Above a rover's battery there is room for a shelf that keeps the pack down and carries electronics.

Datum: centre of four M3 posts, on their top faces; x aft, mm.

- Posts at x ±36, y ±52.
- Battery: 0.47 kg, top face 3 below the datum. A foam pad, 84 x 92 x 4.5, lies between, centred, and needs a flat surface above it.
- Power board: M3 holes at x ±37, y ±39, underside 8 above the datum.
- Two radios, 14 g each, 34 wide: M3 holes at x 55.5 and 96.5, y ±40, also 8 above.
- Leads from battery and tail rise in the middle, within y ±20, from x 50 aft.
- The pack must stay put with the rover upside down on the bench.
- Three a year.

Everything here lies in one plane, so a flat laser-cut plate is enough. I use 5052 sheet, 1.52 mm thick.

The foam pad, squeezed from 4.5 to 3 mm, keeps the pack from rattling. Upside down, the pack weighs 4.6 N, but the foam presses harder than that, and all the time: a soft polyurethane foam gives about 4 kPa at this squeeze, or 84 x 92 x 0.004 = 31 N. Across the 104 mm between posts that bends a 72 mm strip with 31 x 104 / 8 = 400 N mm, about 15 MPa, so strength doesn't set the thickness. A firm foam can press ten times as hard and would bow the plate by about 1 mm, even though it eases as the plate gives way, and bend the power board with it, so the pad must be a soft one.

The pad covers the power board's four fixing points. Nuts or screw heads there would dent it, so the board and radios get 4.2 mm holes for clinched standoffs, which end flush underneath.

The plate is 145.5 x 120 mm. A notch 46 mm wide runs in from the rear edge to x 48 and lets the leads rise between the radios. It leaves two arms, each 37 mm wide, for 14 g apiece. The outer corners and the notch's inner ones are rounded, and tumbling takes the burr off edges that leads may touch. The two corners at the notch's mouth lie beside the tail's leads, which square ones could chafe, so they have a radius of 5 mm. M3 clinched standoffs need about 6 mm from the hole's centre to an edge. A rear edge at x 102 would leave the radios' rear holes only 5.5 mm, so it lies at x 102.5.

The part in build123d (millimetres):

```python
"""Battery tray. Here x counts from 90 mm ahead of the posts' centre; the underside, z = 0, lies on the posts."""

import functools
from build123d import *

SIDES = (-1, 1)  # left, right
CLEAR = {2: 2.4, 2.5: 2.9, 3: 3.4, 4: 4.8}  # clearance holes by thread, ISO 273: medium, but coarse for M4
STANDOFF_HOLE = 4.2
FRAME_REAR = 140
RAIL_Y = 52
BATTERY_X = 90
TRAY_POSTS = [(x, s * RAIL_Y) for x in (54, 126) for s in SIDES]
TRAY_T = 1.52
TRAY_FROM = 47
TRAY_TO = 192.5  # the radios' rear standoffs need 6 mm to the edge
TRAY_HALF = 60
POWER_HOLES = (74, 78)
RADIO, RADIO_AT, RADIO_SPAN = (34, 34, 9), (166, 40), 41


def corners_of(span, at=(0, 0)):
    return [(at[0] + a * span[0] / 2, at[1] + b * span[1] / 2) for a in SIDES for b in SIDES]


POWER_POSTS = corners_of(POWER_HOLES, (BATTERY_X, 0))
RADIO_POSTS = [(RADIO_AT[0] + a * RADIO_SPAN / 2, s * RADIO_AT[1]) for s in SIDES for a in SIDES]


@functools.cache
def tray_outline():
    with BuildSketch() as outline:
        with Locations(((TRAY_FROM + TRAY_TO) / 2, 0)):
            RectangleRounded(TRAY_TO - TRAY_FROM, 2 * TRAY_HALF, 5)
        with Locations((TRAY_TO, 0)):  # the leads of the battery and the tail pass here
            RectangleRounded(2 * (TRAY_TO - FRAME_REAR + 2), 2 * RADIO_AT[1] - RADIO[1], 8, mode=Mode.SUBTRACT)
        fillet([v for v in outline.vertices() if v.X > TRAY_TO - 0.01 and abs(v.Y) < RADIO_AT[1]], 5)  # the notch's mouth, beside the tail's leads
        with Locations(*TRAY_POSTS):
            Circle(CLEAR[3] / 2, mode=Mode.SUBTRACT)
        with Locations(*POWER_POSTS, *RADIO_POSTS):
            Circle(STANDOFF_HOLE / 2, mode=Mode.SUBTRACT)
    return outline.sketch


with BuildPart() as tray:
    extrude(tray_outline(), amount=TRAY_T)

result = tray.part
```
